We need the body of a horizontal slide module, mounted on its side, that carries a spray head along a conveyor. Widths are from its middle line, heights from its mounting face, lengths from the motor end; with two 4 mm end plates it is 780 mm long.

- Two supports behind it are centred at 65 and 715 mm. Each has four M6 screws, 90 mm apart along the body and 95 mm across it. The one at the motor end also has two 22 mm cable ways: at 48 mm on the middle line, and at 51 mm, 38.5 mm above it. The body rests on ledges on both supports, 57 mm below the middle line.
- Two 15 mm rails, 540 mm long from 120 mm, lie 35 mm either side with holes at 60 mm pitch. Their seats are at 7 mm, as are those of both screw bearing housings, and must share one plane.
- A 60 mm square motor clears that plane by 0.5 mm, and a 4 mm sensor cable must pass under it.
- Sealing bands lie at 57 mm, their outer edges 53.5 mm from the middle, and need a lip above them.

The moving load is 12 kg and twists the body with 14 N m. Paint mist surrounds it, so it must be earthed, through the motor's bearing housing and the motor's earth core. 100 a year.

Lips, rail shoulders and a cable groove all run the full length, so the body is a 6063-T6 extrusion, sawn to 772 mm and anodised after machining. It is 114 mm wide, to sit on the ledges. Anodising insulates, so the floor under the motor's bearing housing is masked: bare metal there earths the body.

The floor is 7 mm thick under the rails and housings, and one cut finishes it for both. Outside the rails it steps up to 9 mm. The step locates each rail's edge, and the thicker strip takes the M6 mounting threads, nine turns deep. A groove 7 mm wide and 4.5 mm deep takes the cable under the motor.

The walls are 2.5 mm thick and end in lips that cover each band by 1 mm.

Standing on edge, the body hardly sags: 120 x 650³ / (48 x 69,000 x 1,810,000) = 0.0055 mm. Its weakness is twist, because the section is open. By itself it turns 4.6 mrad at mid-span under 14 N m. The steel rails stiffen it, but this needs a test with the head fitted.

CAD program (FreeCAD, mm):

```python
"""X body, drawn lying on its mounting face (z = 0). y runs from the motor end; x points up once the body is mounted."""

import math
import FreeCAD as App
import Part
from FreeCAD import Vector

SIDES = (-1, 1)
UP = Vector(0, 0, 1)
DOWN = Vector(0, 0, -1)
BACK = Vector(0, 1, 0)
CLEAR = {3: 3.4, 4: 4.5, 5: 5.5, 6: 6.6}  # ISO 273 medium clearance holes
SINK = {3: 6.7, 4: 9, 5: 11.2, 6: 13.4}  # ISO 10642 heads
LEAD_IN = 0.3
LENGTH, WIDTH = 780, 114
LID, RAIL = 40, 35  # from the middle to the lid's edge and to each rail
STROKE = 400
STROKE_START = 190
OVERRUN, LIMIT_TRIP = 6, 1  # from each end of a stroke to the buffers, and to where the limit sensor trips
BUFFER_L = 11
BUFFER_AT = (32, 40)
FLOOR, SHOULDER, WALL_TOP, SLOT, LIP = 7, 9, 59.5, 12.5, 2  # the walls' lips and the lid's edges overlap the sealing bands
GROOVE_W, GROOVE_FLOOR = 7, 2.5  # way for the sensor cable
LID_EDGE = 57.5
CAP_T = 4
END_T = 10
RAIL_W = 15
RAIL_START = 120
RAIL_L = 540
RAIL_PITCH = 60
RAIL_HOLES = 9
CARRIAGE_L = 120
TAIL_Y = 680
TAIL_END = 691
SENSOR_X = 11
FLAG_Y = 20
FLAG_L = 30
HOME_Y = 235
SENSOR_SCREW = 10
SPLITTER_AT = (10.8, 330)
PLUG_AT = (38.5, 51)
TRUNK_Y = 48
WAY_D = 22
Y_X = 325
UPRIGHT_SCREWS = (90, 95)
TAIL_FACE = STROKE_START + STROKE + OVERRUN + CARRIAGE_L / 2 + BUFFER_L
FLAG_REACH = FLAG_L / 2 + LIMIT_TRIP
SENSORS = ((STROKE_START + FLAG_Y - FLAG_REACH, 1), (HOME_Y, 1), (STROKE_START + STROKE + FLAG_Y + FLAG_REACH, -1))


def plain(d, out, spots, depth):
    return [Part.makeCylinder(d / 2, depth, Vector(*spot), -out) for spot in spots]


def flared(d, out, spots, depth, mouth):
    """Holes with a 90 degree cone at the mouth."""
    cones = [Part.makeCone(mouth / 2, d / 2, (mouth - d) / 2, Vector(*spot), -out) for spot in spots]
    return plain(d, out, spots, depth) + cones


def countersunk(m, out, spots, depth):
    return flared(CLEAR[m], out, spots, depth, SINK[m])


def tapped(m, out, spots, depth):
    return plain(m, out, spots, depth)


def reamed(d, out, spots, depth):
    return flared(d, out, spots, depth, d + 2 * LEAD_IN)


def corners(sizes, middle=(0, 0)):
    return [(middle[0] + a * sizes[0] / 2, middle[1] + b * sizes[1] / 2) for a in SIDES for b in SIDES]


def outline(points):
    """A face through corners (x, z); a third number rounds that corner."""
    runs = []
    for before, corner, after in zip(points[-1:] + points[:-1], points, points[1:] + points[:1]):
        at = Vector(corner[0], 0, corner[1])
        if len(corner) == 2:
            runs.append([at])
            continue
        a = (Vector(before[0], 0, before[1]) - at).normalize()
        b = (Vector(after[0], 0, after[1]) - at).normalize()
        half = a.getAngle(b) / 2
        reach, inset = corner[2] / math.tan(half), corner[2] / math.sin(half) - corner[2]
        runs.append([at + a * reach, at + (a + b).normalize() * inset, at + b * reach])
    edges = []
    for run, following in zip(runs, runs[1:] + runs[:1]):
        if len(run) == 3:
            edges.append(Part.Arc(*run).toShape())
        edges.append(Part.makeLine(run[-1], following[0]))
    return Part.Face(Part.Wire(edges))


def both_sides(half):
    """The right half of an outline and its mirror image."""
    return half + [(-p[0], *p[1:]) for p in reversed(half)]


def run(face, y0, y1):
    """Extrudes a section (x, z) along y."""
    return face.translated(BACK * y0).extrude(BACK * (y1 - y0))


def end_ys():
    """The middles of the two end blocks."""
    return CAP_T + END_T / 2, LENGTH - CAP_T - END_T / 2


def body_section():
    """The extrusion."""
    out, lip, rail = WIDTH / 2, LID + SLOT, RAIL + RAIL_W / 2
    seat = [(rail, SHOULDER), (rail, FLOOR), (GROOVE_W / 2, FLOOR)]
    side = [(out, 0, 1.5), (out, WALL_TOP, 1.5)]
    inside = [(lip, WALL_TOP, 0.5), (lip, LID_EDGE, 0.5), (lip + LIP, LID_EDGE, 0.5), (lip + LIP, SHOULDER, 1.5)]
    return outline(both_sides([*side, *inside, *seat, (GROOVE_W / 2, GROOVE_FLOOR, 1)]))


RAIL_YS = [RAIL_START + (RAIL_L - (RAIL_HOLES - 1) * RAIL_PITCH) / 2 + k * RAIL_PITCH for k in range(RAIL_HOLES)]
SEAT_SCREWS, SEAT_DOWELS = corners((22, 52), (0, 138)), [(s * 11, 138) for s in SIDES]
TAIL_SCREWS, TAIL_DOWELS = [(s * BUFFER_AT[0], TAIL_FACE + 6) for s in SIDES], [(s * 20, (TAIL_Y + TAIL_END) / 2) for s in SIDES]
END_SCREW_X = 8
BRIDGE_SCREWS = [(z, LENGTH / 2 - x) for s in SIDES for x, z in corners(UPRIGHT_SCREWS, (s * Y_X, 0))]


def body_holes():
    sensors = [(SENSOR_X, y + way * SENSOR_SCREW) for y, way in SENSORS] + [SPLITTER_AT]
    return {"rails": tapped(4, UP, [(s * RAIL, y, FLOOR) for s in SIDES for y in RAIL_YS], FLOOR),
            "seats": countersunk(5, DOWN, [(*p, 0) for p in SEAT_SCREWS + TAIL_SCREWS], FLOOR),
            "dowels": reamed(4, UP, [(*p, FLOOR) for p in SEAT_DOWELS + TAIL_DOWELS], FLOOR),
            "sensors": tapped(3, UP, [(*p, FLOOR) for p in sensors], FLOOR),
            "motor cables": plain(WAY_D, UP, [(*PLUG_AT, SHOULDER)], SHOULDER),
            "sensor cable": plain(WAY_D, UP, [(0, TRUNK_Y, FLOOR)], FLOOR),
            "end blocks": tapped(4, UP, [(s * END_SCREW_X, y, FLOOR) for s in SIDES for y in end_ys()], FLOOR),
            "mounting": tapped(6, UP, [(*p, SHOULDER) for p in BRIDGE_SCREWS], SHOULDER)}


part = run(body_section(), CAP_T, LENGTH - CAP_T)
part = part.cut([tool for holes in body_holes().values() for tool in holes])

result = part
Part.show(result)
```
